A reception robot's outer shell, from skirt to shoulder, is wanted 100 times a year with little money for tooling. From the floor midway between the drive wheels (x across, y back), it stands at z = 34 mm on a plate with M5 screws at x ±237, y −100, 0, 100, and clears 170 × 40 mm wheels at x ±180 that slide out 24 mm, casters sweeping 58 mm about x ±183, y −173 and 169, and an inner frame 220 mm wide that bolts to a steel neck through the roof (M6 at x ±35, y 28 and 46, z 1,008). A battery 244 mm wide and 140 high leaves at the rear, boards between z 405 and 737 are reached from behind, a chest screen pushed with 30 N mounts on a front face leaning 12°, and the footprint is limited to 560 × 560 mm. ABS covers on chest, back and stern are screwed to it with M4. It also carries five ultrasonic pairs, five depth sensors, two loudspeakers, two docking receivers, two charging contacts, a charging socket, the emergency stop, the main switch, the brake-release button and the freewheel knob.

A closed, rounded hollow almost a metre tall suits rotational moulding. One simple mould gives base and legs in one piece, without the joined halves of a laminate or the cost of an injection tool. Rigid PVC takes up no moisture and accepts paint and glue. It must be a heat-stabilised powder made for rotational moulding: ordinary pipe and sheet grades need shear to fuse, and break down in the oven. The wall is 4 mm.

The base is about 500 × 477 mm at the skirt and leans inward: 7° at the sides, 11° behind, 2.5° in front. The column is 296 mm wide, which leaves 34 mm beside the frame for leads.

The floor is cut out to x ±227, so a wheel slid outward can drop, and round each caster at 62 mm radius. What remains is a flange for the six screws.

- **Rear opening:** 252 mm wide and running out through the skirt, so the battery slides straight out.
- **Back opening:** 190 × 490 mm, in front of the boards.
- **Roof holes:** 10.2 mm, for steel sleeves, so the neck's bolts don't squeeze plastic.

All of these are drilled or routed after moulding.

The part in FreeCAD (millimetres):

```python
"""Body."""

import FreeCAD as App
import Part
from FreeCAD import Vector
import math


def sin(degrees):
    return math.sin(math.radians(degrees))


def cos(degrees):
    return math.cos(math.radians(degrees))


def tan(degrees):
    return math.tan(math.radians(degrees))


def grid(width, height, x=0, y=0):
    """The four corners of a rectangle about x, y."""
    return [(x + i * width / 2, y + j * height / 2) for j in SIDES for i in SIDES]


def make_plane(origin, x_dir, z_dir):
    """A placement whose x and y span the plane and whose z is its normal."""
    return App.Placement(Vector(*origin), App.Rotation(x_dir, z_dir.cross(x_dir), z_dir, "ZXY"))


def normal(plane):
    return plane.Rotation.multVec(Vector(0, 0, 1))


def offset(plane, amount):
    """The plane, moved along its normal."""
    return App.Placement(plane.Base + normal(plane) * amount, plane.Rotation)


def leaning(origin, lean):
    """A plane that faces the visitor and leans back: x across, y up its slope, z out of it."""
    return make_plane(origin, Vector(1, 0, 0), Vector(0, -cos(lean), sin(lean)))


SIDES = (-1, 1)
FAR = 700  # longer than any piece is wide
BODY_WALL = 4
SKIRT_Z, SKIRT_R = 34, 7
BASE_W, BASE_FRONT, BASE_REAR, BASE_R = 502, -241, 238, 60
SIDE_LEAN, FRONT_LEAN, REAR_LEAN = 7, 2.5, 11
BASE_H, BASE_EDGE_R = 326, 28
BROW, BROW_R, NOSE = (-165, 288), 240, (-300, 220)  # the top rolls down to the front
CREST_Y, CREST_R = 40, 250
GROOVE_Z, GROOVE_H, GROOVE_DEPTH, GROOVE_END, GROOVE_END_R, GROOVE_R, LIP_R = 68, 38, 11, -115, 7, 3, 7
COLUMN_W, COLUMN_R, BLEND_R = 296, 9, 12
ANKLE, SHIN_LEAN, TOE_SLOPE, TOE_R = (-96, 319), 8, 35, 30
HEEL_Y, BACK_LEAN = 80, 2.5
TROUGH_W, TROUGH_BACK, TROUGH_DRAFT, TROUGH_R = 150, -52, 3, 66
TROUGH_TOP = 715
BACK = make_plane((0, HEEL_Y, BASE_H), Vector(-1, 0, 0), Vector(0, cos(BACK_LEAN), -sin(BACK_LEAN)))
STERN = make_plane((0, BASE_REAR, SKIRT_Z), Vector(-1, 0, 0), Vector(0, cos(REAR_LEAN), sin(REAR_LEAN)))
GRILLE_AT = (9, 782)
VENT_AT = (-16, 629)
CHEST_LEAN, SHOULDER_SLOPE = 12, 3
CHEST = leaning((0, -168, 862), CHEST_LEAN)  # about the middle of the screen
SHOULDER = leaning((0, 0, 1041), 90 - SHOULDER_SLOPE)
SLAB_T = 35
SLAB_BEND_R = 72
CHEST_SLOT_V = -84
CHEST_SCREWS = grid(150, 128)
CHEST_VESA = grid(100, 100)  # VESA MIS-D 100
SENSOR_V = 128
SONAR_PITCH = 181
SONAR_Z = 138
SONAR_EYES = 21
SONAR_SLEEVE = 19
SONAR_SPLAY = 6


def sonar_plane(k):
    """On the base's front wall, for the pair k = -1, 0 or 1; the outer two stand on the corners' rounds."""
    y = BASE_FRONT + (SONAR_Z - SKIRT_Z) * tan(FRONT_LEAN) + 0.1 * abs(k)
    plane = leaning((k * SONAR_PITCH, y, SONAR_Z), FRONT_LEAN)
    return App.Placement(plane.Base, App.Rotation(Vector(0, 0, 1), k * SONAR_SPLAY) * plane.Rotation)


STERN_SONAR_X, STERN_SONAR_V, DOCK_EYE_X, DOCK_EYE_V, DOCK_EYE_D = 132, 212, 62, 228, 12  # they look back while it reverses onto its dock
SONAR_PLANES = [*(sonar_plane(k) for k in (-1, 0, 1)), *(App.Placement(STERN.multVec(Vector(side * STERN_SONAR_X, STERN_SONAR_V, 0)), STERN.Rotation) for side in SIDES)]
DOCK_EYES = [(side * DOCK_EYE_X, DOCK_EYE_V) for side in SIDES]
DEPTH_D = 16
DEPTH_RIM = 22
DEPTH_PITCH, DEPTH_SPLAY, DEPTH_LEVEL_Z = 35, 18, 530  # forward from plumb; across
DOME = (TROUGH_W / 2 - (TROUGH_BACK - ANKLE[0]) * tan(TROUGH_DRAFT) - TROUGH_R * tan(45 - TROUGH_DRAFT / 2), TROUGH_BACK - TROUGH_R, TROUGH_TOP - TROUGH_R)  # middle of the trough's upper corner
DOME_SEAT = math.sqrt(TROUGH_R ** 2 - (DEPTH_RIM / 2) ** 2)
HOOD_V = 250
HOOD_PORT = 26
HOOD_SCREWS = [(side * 19, 0) for side in SIDES]
HOODS = [(side * STERN_SONAR_X, HOOD_V) for side in SIDES]


def dome_plane(side):
    """Square to the wall in an upper corner of the trough; it looks out under the chest, to the floor on the other side."""
    aim = Vector(-side * sin(DEPTH_SPLAY), -cos(DEPTH_SPLAY) * sin(DEPTH_PITCH), -cos(DEPTH_SPLAY) * cos(DEPTH_PITCH))
    return make_plane(Vector(side * DOME[0], *DOME[1:]) - aim * DOME_SEAT, Vector(1, 0, 0) - aim * aim.x, aim)


TROUGH_PLANES = [*(dome_plane(side) for side in SIDES), leaning((0, TROUGH_BACK, DEPTH_LEVEL_Z), 0)]
CLEAR = {3: 3.4, 4: 4.5, 5: 5.5, 6: 6.6}  # ISO 273 clearance holes
FLOOR_W, FLOOR_FRONT, FLOOR_REAR, FLOOR_R, FLOOR_CORNER = 454, -228, 224, 26, 124  # the corners are cut round each caster's swing
HATCH_V = 320
HATCH_OPENING = (190, 490)
HATCH_R = 16
HATCH_MIDDLE = make_plane(BACK.multVec(Vector(0, HATCH_V, 0)), Vector(-1, 0, 0), Vector(0, 1, 0))
HATCH_SLANT = math.ceil(HATCH_OPENING[1] / 2 * tan(BACK_LEAN))
HATCH_SCREWS = [(side * x, v) for x, v in ((107, 85), (107, 265), (107, 445), (82, 628)) for side in SIDES]
SKIRT_SCREWS = [(side * 237, row * 100) for row in (-1, 0, 1) for side in SIDES]
DOOR_V = 105
DOOR_OPENING = 252
DOOR_TOP = 185
DOOR_CUT = 18
DOOR_SCREWS = grid(274, 110, y=DOOR_V + 10)
RIVET_NUT = {4: (6, 9, 11), 5: (7, 10, 12)}  # shank, countersunk head, length as set
STOP_AT, RELEASE_AT, SWITCH_AT, SOCKET_AT = (0, 625), (-48, 625), (90, 250), (-90, 250)  # two on the back, two on the stern
STOP_D, SWITCH_D, SOCKET_D = 22, 22, 16  # 22 mm series to IEC 60947-5-1; M16 x 1
KNOB_SEAT = App.Placement(Vector(0, 140, BASE_H), App.Rotation())
KNOB_THREAD = 16
CONTACT_V = 240
CONTACT_PITCH = 24
CONTACT_SCREWS = grid(56, CONTACT_PITCH)
ROOF_PORT = 28
NECK_CABLE_X = 62
TOP_CABLE_Y = -6
BREAST_OPENINGS, BREAST_R, BREAST_CUT = ((CHEST_SLOT_V, (250, 20)), (SENSOR_V, (170, 34))), 8, 17  # for the screen's plugs; for camera and microphone board
GRILLE_PORT = 74
VENT_PORT = 40
ACCESS_HOLE = 14
CASTERS = grid(366, 342, y=-2)
UPRIGHT_X = 100
TOP_SCREWS = grid(2 * UPRIGHT_X, 30, y=953)
ACCESS = [(x, round((z - BASE_H) / cos(BACK_LEAN))) for x, z in TOP_SCREWS]  # in the back, for a driver
NECK_SCREWS = grid(70, 18, y=35)
NECK_SLEEVE = 10
BODY_TOP = offset(SHOULDER, -SLAB_T)
BREAST = offset(CHEST, -SLAB_T)


def rim_of(faces):
    """The edges that bound a patch of faces."""
    edges = [edge for face in faces for edge in face.Edges]
    return [edge for edge in edges if sum(edge.isSame(other) for other in edges) == 1]


def new_edges(shape, *parts):
    """The edges where the parts' surfaces meet, which no part had by itself."""
    old = Part.makeCompound([edge for part in parts for edge in part.Edges if not edge.Degenerated])

    def middle(edge):
        return Part.Vertex(edge.valueAt((edge.FirstParameter + edge.LastParameter) / 2))

    return [edge for edge in shape.Edges if middle(edge).distToShape(old)[0] > 0.001]


def polygon(points):
    return Part.Face(Part.makePolygon([*points, points[0]]))


def rounded_polygon(points, radii):
    """A polygon with a radius for each corner; 0 keeps it sharp."""
    corners = []
    for i, (corner, radius) in enumerate(zip(points, radii)):
        before = (points[i - 1] - corner).normalize()
        after = (points[(i + 1) % len(points)] - corner).normalize()
        half = math.degrees(before.getAngle(after)) / 2
        reach = radius / tan(half)
        middle = corner + (before + after).normalize() * (radius / sin(half) - radius)
        corners.append((corner + before * reach, middle, corner + after * reach))
    edges = []
    for i, (start, middle, end) in enumerate(corners):
        if radii[i] > 0:
            edges.append(Part.Arc(start, middle, end).toShape())
        edges.append(Part.LineSegment(end, corners[(i + 1) % len(corners)][0]).toShape())
    return Part.Face(Part.Wire(edges))


def inset_corners(points, inset):
    """The corners of a side view, counter-clockwise from +x, with each side moved inwards."""
    moved = []
    for i, corner in enumerate(points):
        a = Vector(1, 0, 0).cross((corner - points[i - 1]).normalize())
        b = Vector(1, 0, 0).cross((points[(i + 1) % len(points)] - corner).normalize())
        moved.append(corner + (a + b) * (inset / (1 + a.dot(b))))
    return moved


def plan(plane, width, low, high, radius):
    """A rounded rectangle on a plane, centred across, from low to high."""
    corners = [(-width / 2, low), (width / 2, low), (width / 2, high), (-width / 2, high)]
    return rounded_polygon([plane.multVec(Vector(x, y, 0)) for x, y in corners], [radius] * 4)


def side_view(point):
    return point.y, point.z


def meeting(a, b):
    """Where two planes that run across the robot meet, in y and z."""
    (p, q), (r, s) = side_view(normal(a)), side_view(normal(b))
    u, v = normal(a).dot(a.Base), normal(b).dot(b.Base)
    return (u * s - q * v) / (p * s - q * r), (p * v - u * r) / (p * s - q * r)


def base_walls(inset, low, high):
    """Four leaning flats with round corners."""
    def wall(offset, lean):
        way = math.copysign(1, offset)
        return [(offset - way * ((z - SKIRT_Z) * tan(lean) + inset / cos(lean)), z) for z in (low, high)]

    front_view = [*wall(BASE_W / 2, SIDE_LEAN), *reversed(wall(-BASE_W / 2, SIDE_LEAN))]
    walls = polygon([Vector(x, -FAR / 2, z) for x, z in front_view]).extrude(Vector(0, FAR, 0))
    profile = [*wall(BASE_REAR, REAR_LEAN), *reversed(wall(BASE_FRONT, FRONT_LEAN))]
    walls = walls.common(polygon([Vector(-FAR / 2, y, z) for y, z in profile]).extrude(Vector(FAR, 0, 0)))
    return walls.makeFillet(BASE_R - inset, [e for e in walls.Edges if e.BoundBox.ZLength > 1])


def groove_form(inset):
    """The groove above the front lip."""
    rear, front = GROOVE_END + inset, GROOVE_END + inset - FAR / 2
    low, high = GROOVE_Z - inset, GROOVE_Z + GROOVE_H + inset
    corners = [Vector(-FAR / 2, y, z) for y, z in ((front, low), (rear, low), (rear, high), (front, high))]
    slab = rounded_polygon(corners, [GROOVE_END_R + inset] * 4).extrude(Vector(FAR, 0, 0))
    walls = base_walls(GROOVE_DEPTH + inset, SKIRT_Z, BASE_H)
    groove = slab.cut(walls)
    return groove.makeFillet(GROOVE_R + inset, new_edges(groove, slab, walls))


def base_form(inset):
    base = base_walls(inset, SKIRT_Z + inset, BASE_H + BASE_EDGE_R)
    profile = [(NOSE[0], 0), (-NOSE[0], 0), (-NOSE[0], BASE_H), (CREST_Y, BASE_H), BROW, NOSE]
    corners = inset_corners([Vector(-FAR / 2, y, z) for y, z in profile], inset)
    roof = rounded_polygon(corners, [0, 0, 0, CREST_R - inset, BROW_R - inset, 0])
    base = base.common(roof.extrude(Vector(FAR, 0, 0)))
    # the roof's faces lie well above the middles of the walls
    base = base.makeFillet(BASE_EDGE_R - inset, rim_of([f for f in base.Faces if f.CenterOfMass.z > 0.7 * BASE_H]))
    base = base.makeFillet(SKIRT_R - inset, min(base.Faces, key=lambda f: f.CenterOfMass.z).Edges)
    groove = groove_form(inset)
    grooved = base.cut(groove)
    return grooved.makeFillet(LIP_R - inset, new_edges(grooved, base, groove))


def column_form(inset):
    """The legs and torso: up the shins, along the back of the chest cover, which is SLAB_T thick, and under its shoulder."""
    toe, shin = offset(leaning((0, *ANKLE), 90 - TOE_SLOPE), -inset), offset(leaning((0, *ANKLE), -SHIN_LEAN), -inset)
    breast, top, back = offset(CHEST, -SLAB_T - inset), offset(SHOULDER, -SLAB_T - inset), offset(BACK, -inset)
    foot_z = BROW[1] - BASE_EDGE_R - 2 * BODY_WALL
    foot = App.Placement(Vector(0, 0, foot_z), App.Rotation())
    corners = [meeting(a, b) for a, b in ((foot, back), (back, top), (top, breast), (breast, shin), (shin, toe), (toe, foot))]

    half = TROUGH_W / 2 + inset - (TROUGH_BACK + inset - ANKLE[0]) * tan(TROUGH_DRAFT)
    wide = half + FAR / 2 * tan(TROUGH_DRAFT)
    rear = TROUGH_BACK + inset
    trough = polygon([Vector(half, rear, 0), Vector(-half, rear, 0), Vector(-wide, rear - FAR / 2, 0), Vector(wide, rear - FAR / 2, 0)])
    trough = trough.extrude(Vector(0, 0, TROUGH_TOP + inset))
    trough = trough.makeFillet(TROUGH_R + inset, [e for e in trough.Edges if e.CenterOfMass.z > 1 and e.CenterOfMass.y > -FAR / 3])

    width = COLUMN_W - 2 * inset
    radii = [0, 0, SLAB_BEND_R - SLAB_T - inset, TOE_R - inset, TOE_R + inset, 0]
    block = rounded_polygon([Vector(-width / 2, y, z) for y, z in corners], radii).extrude(Vector(width, 0, 0))
    column = block.cut(trough)
    mouth = [e for e in new_edges(column, block, trough) if e.CenterOfMass.z > foot_z + 1]
    sides = [e for f in column.Faces if f.BoundBox.XLength < 0.01 for e in f.Edges if e.CenterOfMass.z > foot_z + 1]
    nape = max(column.Edges, key=lambda e: e.BoundBox.ZMin)
    return column.makeFillet(COLUMN_R - inset, [*mouth, *sides, nape])


def body_form(inset=0):
    base, column = base_form(inset), column_form(inset)
    body = base.fuse(column).removeSplitter()
    return body.makeFillet(BLEND_R + inset, new_edges(body, base, column))


def flank(side):
    """On the column's side, with z pointing out."""
    return make_plane((side * COLUMN_W / 2, 0, 0), Vector(0, side, 0), Vector(side, 0, 0))


def rivet_nut_seats():
    """Plane, points and thread of the rivet nuts; all are set from outside."""
    skirt = App.Placement(Vector(0, 0, SKIRT_Z), App.Rotation(Vector(0, 1, 0), 180))
    return [(skirt, SKIRT_SCREWS, 5), (BACK, HATCH_SCREWS, 4), (STERN, DOOR_SCREWS, 4), (BREAST, CHEST_SCREWS, 4)]


def body_holes():
    """Plane, points, diameter and depth of the plain holes that are drilled in the body."""
    through = BODY_WALL + 3
    return [
        *[(plane, [(side * SONAR_EYES / 2, 0) for side in SIDES], SONAR_SLEEVE + 0.4, through + 3) for plane in SONAR_PLANES],
        *[(flank(side), [(side * GRILLE_AT[0], GRILLE_AT[1])], GRILLE_PORT, through) for side in SIDES],
        *[(flank(side), [(side * VENT_AT[0], VENT_AT[1])], VENT_PORT, through) for side in SIDES],
        (BREAST, CHEST_VESA, CLEAR[4], through),
        (BODY_TOP, NECK_SCREWS, NECK_SLEEVE + 0.2, through),
        (BODY_TOP, [(side * NECK_CABLE_X, TOP_CABLE_Y) for side in SIDES], ROOF_PORT, through),
        (BACK, ACCESS, ACCESS_HOLE, through),
        (BACK, [STOP_AT, RELEASE_AT], STOP_D + 0.3, through),
        (STERN, [SWITCH_AT], SWITCH_D + 0.3, through),
        (STERN, [SOCKET_AT], SOCKET_D + 0.3, through),
        (STERN, DOCK_EYES, DOCK_EYE_D + 0.3, through),
        *[(plane, [(0, 0)], DEPTH_D + 0.3, through) for plane in TROUGH_PLANES],
        (STERN, HOODS, HOOD_PORT, through),
        (STERN, [(x + across, v) for x, v in HOODS for across, _ in HOOD_SCREWS], CLEAR[3], through),
        (KNOB_SEAT, [(0, 0)], KNOB_THREAD + 0.3, through),
        (STERN, [(x, CONTACT_V + v) for x, v in CONTACT_SCREWS], CLEAR[4], through),
    ]


def countersunk_hole(plane, x, y, shank, head, depth):
    """A hole with a 90 degree countersink, open above the plane."""
    sink = (head - shank) / 2
    out = normal(plane)
    hole = Part.makeCylinder(shank / 2, depth - sink, plane.multVec(Vector(x, y, -depth)), out)
    cone = Part.makeCone(shank / 2, head / 2, sink, plane.multVec(Vector(x, y, -sink)), out)
    above = Part.makeCylinder(head / 2, 3, plane.multVec(Vector(x, y, 0)), out)
    return hole.multiFuse([cone, above])


def make_body():
    """Rigid PVC takes up no moisture, takes glue and paint, and grows with heat as the ABS covers do; 10 K move its roof 0.5 against the inner frame."""
    body = body_form().cut(body_form(BODY_WALL))

    floor = App.Placement(Vector(0, 0, SKIRT_Z - 1), App.Rotation())
    openings = [plan(floor, FLOOR_W, FLOOR_FRONT, FLOOR_REAR, FLOOR_R).extrude(Vector(0, 0, BODY_WALL + 2))]
    for x, y in CASTERS:
        swing = Part.makeCylinder(FLOOR_CORNER / 2, BODY_WALL + 2)
        # the seam faces the middle of the floor, where nothing is left
        swing.Placement = App.Placement(Vector(x, y, SKIRT_Z - 1), App.Rotation(Vector(0, 0, 1), math.degrees(math.atan2(-y, -x))))
        openings.append(swing)
    reach = HATCH_SLANT + BODY_WALL
    hatch = plan(offset(HATCH_MIDDLE, -reach), HATCH_OPENING[0], -HATCH_OPENING[1] / 2, HATCH_OPENING[1] / 2, HATCH_R)
    openings.append(hatch.extrude(normal(HATCH_MIDDLE) * (2 * reach)))
    door = plan(offset(STERN, 1), DOOR_OPENING, -2 * HATCH_R, DOOR_TOP, HATCH_R)
    openings.append(door.extrude(normal(STERN) * (-DOOR_CUT - 1)))
    for v, (width, height) in BREAST_OPENINGS:
        slot = plan(offset(BREAST, 1), width, v - height / 2, v + height / 2, BREAST_R)
        openings.append(slot.extrude(normal(BREAST) * (-BREAST_CUT - 1)))
    for opening in openings:
        body = body.cut(opening)

    holes = []
    for plane, points, diameter, depth in body_holes():
        for x, y in points:
            holes.append(Part.makeCylinder(diameter / 2, depth + 3, plane.multVec(Vector(x, y, -depth)), normal(plane)))
    for plane, points, size in rivet_nut_seats():
        shank, head, _ = RIVET_NUT[size]
        for x, y in points:
            holes.append(countersunk_hole(plane, x, y, shank, head, BODY_WALL + 3))
    return body.cut(holes)


result = make_body()
Part.show(result)
```
